- The visible upper body of a window cleaning robot. Datum: fan axis, glass z = 0; mm.
- Base: rim z 25; tongue 1.8 high, radius 66.6 round (±72, 0). Its screw towers end at z 34, at (±124, ±24), (0, ±57).
- Handle: round foot, 60.8 across, at z 59.8; four screws at radius 24 on the diagonals. Pull: 60 N off the glass.
- A fan motor 35.8 across and its exhaust rise through the middle.
- Threaded 8 mm jack with 7 mm flats at x -99.5, flange z 57.
- Button sleeve 16.6 across at x -82, its flange held down at z 56; button board top z 48, screws at y ±14.
- Dark window 1.1 thick, x 52 to 107; three 3.2 lamp pipes at x 89, pitch 10.5; infrared receiver at x 75. A buzzer must be heard.
- Label 16 along x, 50 across, 0.3 thick, at x -62.5.
- Battery top z 45.1, at (-56, 46.6).
- 3.6 mm rope at (±133.5, 0).
- Parcel drops, damp hands.
- 100,000 a year.

White ABS, injection moulded, gives a glossy outside that needs no paint and takes a knock. The wall is 2.2 mm thick, and the shell measures 280 x 136 mm.

All the openings face up or down, so the mould opens in one line. Even the rope eyes do: a scoop open at each tip lets the rope round the edge without a side hole.

Six 6 mm bosses come down to the base's towers, each tied to the wall by a rib. The 60 N pull shares out to 10 N a screw. The handle's foot stands in a round recess, whose edge takes side loads; its four screws take the pull, 15 N each.

The window lies in a recess as deep as its own 1.1 mm thickness. The jack's hole has matching flats, so tightening a collar can't turn it. Seven 1.9 mm holes let the buzzer out. Three ribs end 0.4 mm above the battery and keep it down if the parcel is dropped.

CAD program (build123d, mm):

```python
"""Top shell."""

import math
from functools import cache
from build123d import *

DRAFT, FINE_DRAFT = 1.0, 0.6
WALL = 2.0
PILOT_D = 2.3
CLEAR_D = 3.3
BOSS_D = 6.0
BOARD_T = 1.6
BODY_X, BODY_R = 72, 68  # centres and radius of the round ends
FLOOR_Z = 15.5
RIM_Z = 25
TONGUE_H = 1.8
TONGUE_R = 66.6
TOWER_Z = 34
SHELL_SCREWS = [(x, s * y) for x, y in ((124, 24), (0, 57), (-124, 24)) for s in (1, -1)]
EYE_X = 133.5
EYE_D = 5
SCOOP_R = 6.5
SCOOP_Z = 38
FAN_COLLAR_Z = 57
SHELL_WALL = 2.2
FLANK_ROWS = [(BODY_R, RIM_Z), (67.6, 35.3), (65.2, 36.8), (56.2, 64)]  # skirt, ledge and flank: radius, height
SHOULDER_ROWS = [(105.5, 151.5, 24), (44, 118.5, 64)]  # half width, half length, height
CREST_Z, CREST_CROWN, FACE_Z, FACE_CROWN = 62.3, 4000, 61.5, 1500  # heights at the middle, and radii along the body
UNDER_FACE_Z = 53  # the openings in the face run through to here
DISH_X, DISH_ROWS = 75.5, [(27, 53), (47.7, 64)]
WINDOW_X, WINDOW_R, WINDOW_ARC_X, WINDOW_ARC_R, WINDOW_T = 71.5, 35.5, 60, 68, 1.1
LAMP_X, LAMP_PITCH, PIPE_D, PIPE_Z, PIPE_SEAT_Z = 89, 10.5, 3.2, 55.2, 56.4
LAMPS = [(LAMP_X, k * LAMP_PITCH) for k in (-1, 0, 1)]
SOUND_PITCH, SOUND_D = 4, 1.9
SOUND_HOLES = [(x, (k - (n - 1) / 2) * SOUND_PITCH) for x, n in ((109.5, 3), (113.5, 4)) for k in range(n)]
RECEIVER_X, RECEIVER_OPENING = 75, (20, 26)
LABEL_X = -62.5
LABEL_W = 50
LABEL_H = 16
BUTTON_X = -82
BEZEL_D = 16.6
BEZEL_SEAT_Z = 56
BUTTON_BOARD_Z = 46.4
BUTTON_SCREW_Y = 14
JACK_X, JACK_Z, JACK_D, JACK_FLATS = -99.5, 57, 8, 7  # 5.5 x 2.5 socket with an M8 x 0.75 locking thread
PANEL_W, PANEL_DEPTH = 19, 0.6  # the recess round button and jack
NECK_R = 30.4
NECK_Z = 59.8
NECK_BORE_R = 26
NECK_SCREW_R = 24
NECK_SCREWS = [(NECK_SCREW_R * math.cos(a), NECK_SCREW_R * math.sin(a)) for a in (math.radians(45 + 90 * k) for k in range(4))]
PACK_AT = (-56, 46.6)
PACK_W = 28.6
TAPE_T = 1.0


def stadium(half, r):
    """A slot along X, its ends of radius r centred half to each side."""
    with BuildSketch() as sketch:
        SlotCenterToCenter(2 * half, 2 * r)
    return sketch.sketch


def oblong(length, width, r=0, at=(0, 0), angle=0):
    with BuildSketch() as sketch:
        with Locations(at):
            if r:
                RectangleRounded(length, width, r, rotation=angle)
            else:
                Rectangle(length, width, rotation=angle)
    return sketch.sketch


def level(sketch, z):
    return sketch.moved(Location((0, 0, z)))


def lean(height, draft=DRAFT):
    """What a wall of that height gains by its draft."""
    return abs(height) * math.tan(math.radians(draft))


def post(d, root, tip, mode=Mode.ADD):
    """At each current location, a drafted boss or core pin that is d across at its tip."""
    radii = (d / 2 + lean(tip - root), d / 2)
    with Locations((0, 0, (root + tip) / 2)):
        Cone(*(radii if tip > root else radii[::-1]), abs(tip - root), mode=mode)


def pin(d, z0, z1, mode=Mode.ADD):
    """At each current location, a straight pin or hole."""
    with Locations((0, 0, (z0 + z1) / 2)):
        Cylinder(d / 2, abs(z1 - z0), mode=mode)


def pilot(mouth, floor, d=PILOT_D):
    """At each current location, the cored hole of a thread-forming screw, d across at its mouth."""
    radii = (d / 2, d / 2 - lean(floor - mouth, FINE_DRAFT))
    with Locations((0, 0, (mouth + floor) / 2)):
        Cone(*(radii if floor > mouth else radii[::-1]), abs(floor - mouth), mode=Mode.SUBTRACT)


def block(length, width, root, tip, at=(0, 0), angle=0, r=0, mode=Mode.ADD):
    """A drafted rib, pad or pocket that measures length x width at its tip."""
    grow = lean(tip - root) * 0.7
    loft([level(oblong(length + 2 * grow, width + 2 * grow, r and r + grow, at, angle), root), level(oblong(length, width, r, at, angle), tip)], ruled=True, mode=mode)


def heading(a, b):
    return math.degrees(math.atan2(b[1] - a[1], b[0] - a[0]))


def rib(a, b, thick, root, tip):
    block(math.dist(a, b), thick, root, tip, ((a[0] + b[0]) / 2, (a[1] + b[1]) / 2), heading(a, b))


def polar(r, angle, centre=(0, 0)):
    return (centre[0] + r * math.cos(math.radians(angle)), centre[1] + r * math.sin(math.radians(angle)))


def toward_wall(x, y, r):
    """The point at radius r of the body's outline that lies straight outboard of x, y."""
    centre = max(-BODY_X, min(BODY_X, x))
    return polar(r, math.degrees(math.atan2(y, x - centre)), (centre, 0))


def edges_at(part, *heights):
    return part.edges().filter_by(lambda e: any(all(abs((e @ t).Z - z) < 1e-4 for t in (0, 0.3, 0.5)) for z in heights))


def face_z(x):
    """Height of the shell's crowned face."""
    return FACE_Z - FACE_CROWN + math.sqrt(FACE_CROWN ** 2 - x * x)


@cache
def crown(top, radius):
    """All that lies under an arc along the body."""
    with BuildPart() as part:
        with BuildSketch(Plane.XZ):
            with BuildLine():
                end = top - radius + math.sqrt(radius ** 2 - 160 ** 2)
                ThreePointArc((-160, end), (0, top), (160, end))
                Polyline((160, end), (160, 0), (-160, 0), (-160, end))
            make_face()
        extrude(amount=120, both=True)
    return part.part


@cache
def skin(inset=0.0):
    """The shell's outer body: skirt, ledge, flank, shoulder, crest and dish; or the same, so much further in."""
    shifts = [(1, 0), (1, 0.55), (0.84, 0.65), (1.05, 0)]
    with BuildPart() as dish:
        loft([level(stadium(DISH_X, r + 2.1 * inset), z) for r, z in DISH_ROWS], ruled=True)
        add(crown(FACE_Z - inset, FACE_CROWN), mode=Mode.SUBTRACT)
    with BuildPart() as part:
        loft([level(stadium(BODY_X, r - dr * inset), z - dz * inset) for (r, z), (dr, dz) in zip(FLANK_ROWS, shifts)], ruled=True)
        fillet(edges_at(part, *(z - dz * inset for (_, z), (_, dz) in zip(FLANK_ROWS[1:3], shifts[1:3]))), 1.5)
        loft([level(stadium(length - width + 0.5 * inset, width - 1.8 * inset), z) for width, length, z in SHOULDER_ROWS], ruled=True, mode=Mode.INTERSECT)
        add(crown(CREST_Z - inset, CREST_CROWN), mode=Mode.INTERSECT)
        add(dish.part, mode=Mode.SUBTRACT)
        if not inset:
            fillet(part.edges().filter_by(lambda e: min((e @ t).Z for t in (0, 0.5, 1)) > SCOOP_Z and e.length > 60), 3)
    return part.part


def eye_block(r, root, tip, side, mode=Mode.ADD):
    """A block of radius r round a rope eye that runs out through the tip of the body."""
    block(30, 2 * r, root, tip, (side * (EYE_X + 15 - r), 0), r=r - 0.3, mode=mode)


def window_outline(grow=0.0):
    with BuildSketch() as sketch:
        with Locations((WINDOW_X, 0)):
            Circle(WINDOW_R + grow)
            Rectangle(WINDOW_R, 2 * (WINDOW_R + grow), align=(Align.MAX, Align.CENTER))
        with Locations((WINDOW_ARC_X - WINDOW_ARC_R, 0)):
            Circle(WINDOW_ARC_R - grow, mode=Mode.SUBTRACT)
        fillet(sketch.vertices().group_by(Axis.X)[0], 3 + grow)
    return sketch.sketch


def face_recess(outline, depth):
    """A recess whose floor follows the crown of the shell's face."""
    with BuildPart() as part:
        extrude(level(outline, UNDER_FACE_Z), amount=15)
        add(crown(FACE_Z - depth, FACE_CROWN), mode=Mode.SUBTRACT)
    return part.part


LABEL_PLACE = Location((LABEL_X, 0, face_z(LABEL_X) - 0.15), (0, math.degrees(math.asin(LABEL_X / FACE_CROWN)), 0))


def jack_section(play=0.0):
    """The jack's shank, whose two flats keep it from turning in the shell."""
    with BuildSketch() as sketch:
        Circle((JACK_D + play) / 2)
        Rectangle(2 * JACK_D, JACK_FLATS + play, mode=Mode.INTERSECT)
    return sketch.sketch


def neck_opening():
    with BuildSketch() as sketch:
        Circle(NECK_BORE_R)
        with PolarLocations(NECK_SCREW_R + 3, 4, 45):
            SlotCenterToCenter(6, BOSS_D + 1.2, mode=Mode.SUBTRACT)
    return sketch.sketch


high = CREST_Z + 2
with BuildPart() as inside:  # bosses, ribs and pads
    with Locations(*SHELL_SCREWS):
        post(BOSS_D, high, TOWER_Z)
    for x, y in SHELL_SCREWS:
        rib((x, y), toward_wall(x, y, BODY_R), 1.3, high, TOWER_Z + 1)
    for side in (1, -1):
        eye_block(EYE_D / 2 + WALL, high, RIM_Z + 1, side)
        eye_block(SCOOP_R + WALL, high, SCOOP_Z - WALL, side)
    for k in (-1, 0, 1):
        x = PACK_AT[0] + 16 * k
        rib((x, PACK_AT[1]), (x, BODY_R), 1.2, high, FLOOR_Z + TAPE_T + PACK_W + 0.4)
    post(2 * (NECK_R + WALL), high, NECK_Z - SHELL_WALL)
    with Locations(*LAMPS):
        post(PIPE_D + 3.2, high, PIPE_Z)
    with Locations((BUTTON_X, 0)):
        post(BEZEL_D + 3.4, high, BEZEL_SEAT_Z)
    with Locations((BUTTON_X, BUTTON_SCREW_Y), (BUTTON_X, -BUTTON_SCREW_Y)):
        post(BOSS_D - 0.6, high, BUTTON_BOARD_Z + BOARD_T)
    with Locations((JACK_X, 0)):
        post(JACK_D + 6, high, JACK_Z - 2.6)
    add(skin(0.8), mode=Mode.INTERSECT)
with BuildPart() as part:
    add(skin())
    add(skin(SHELL_WALL), mode=Mode.SUBTRACT)
    add(inside.part)
    loft([level(stadium(BODY_X, TONGUE_R + 0.3), RIM_Z), level(stadium(BODY_X, TONGUE_R + 0.2), RIM_Z + TONGUE_H + 0.2)], ruled=True, mode=Mode.SUBTRACT)
    for x, y in SHELL_SCREWS:
        with Locations((x, y)):
            pilot(TOWER_Z, TOWER_Z + (13.5 if x else 17.5))
    # rope eyes
    for side in (1, -1):
        eye_block(SCOOP_R, high, SCOOP_Z, side, Mode.SUBTRACT)
    with Locations((EYE_X, 0), (-EYE_X, 0)):
        post(EYE_D, RIM_Z, SCOOP_Z, Mode.SUBTRACT)
    # seat of the handle, and the opening for the fan motor
    pin(2 * NECK_R + 0.5, NECK_Z, high, Mode.SUBTRACT)
    extrude(level(neck_opening(), FAN_COLLAR_Z), amount=5, mode=Mode.SUBTRACT)
    with Locations(*NECK_SCREWS):
        pin(CLEAR_D, FAN_COLLAR_Z, high, Mode.SUBTRACT)
    # window, lamps, receiver and sounder
    add(face_recess(window_outline(0.15), WINDOW_T), mode=Mode.SUBTRACT)
    with Locations(*LAMPS):
        post(PIPE_D + 0.2, PIPE_Z, PIPE_SEAT_Z, Mode.SUBTRACT)
        pin(PIPE_D + 1.4, PIPE_SEAT_Z, high, Mode.SUBTRACT)
    extrude(level(oblong(*RECEIVER_OPENING, 1.5, (RECEIVER_X, 0)), UNDER_FACE_Z), amount=15, mode=Mode.SUBTRACT)
    with Locations(*SOUND_HOLES):
        pin(SOUND_D, UNDER_FACE_Z, high, Mode.SUBTRACT)
    # label, button and jack
    extrude(oblong(LABEL_H + 0.4, LABEL_W + 0.4, 3.2).moved(LABEL_PLACE), amount=1, mode=Mode.SUBTRACT)
    add(face_recess(stadium((BUTTON_X - JACK_X) / 2, PANEL_W / 2).moved(Pos((BUTTON_X + JACK_X) / 2, 0)), PANEL_DEPTH), mode=Mode.SUBTRACT)
    with Locations((BUTTON_X, 0)):
        pin(BEZEL_D + 0.3, UNDER_FACE_Z, high, Mode.SUBTRACT)
    with Locations((BUTTON_X, BUTTON_SCREW_Y), (BUTTON_X, -BUTTON_SCREW_Y)):
        pilot(BUTTON_BOARD_Z + BOARD_T, BUTTON_BOARD_Z + 11)
    extrude(jack_section(0.2).moved(Pos(JACK_X, 0, UNDER_FACE_Z)), amount=10, mode=Mode.SUBTRACT)
    with Locations((JACK_X, 0)):
        pin(JACK_D + 4, JACK_Z, high, Mode.SUBTRACT)

result = part.part
```
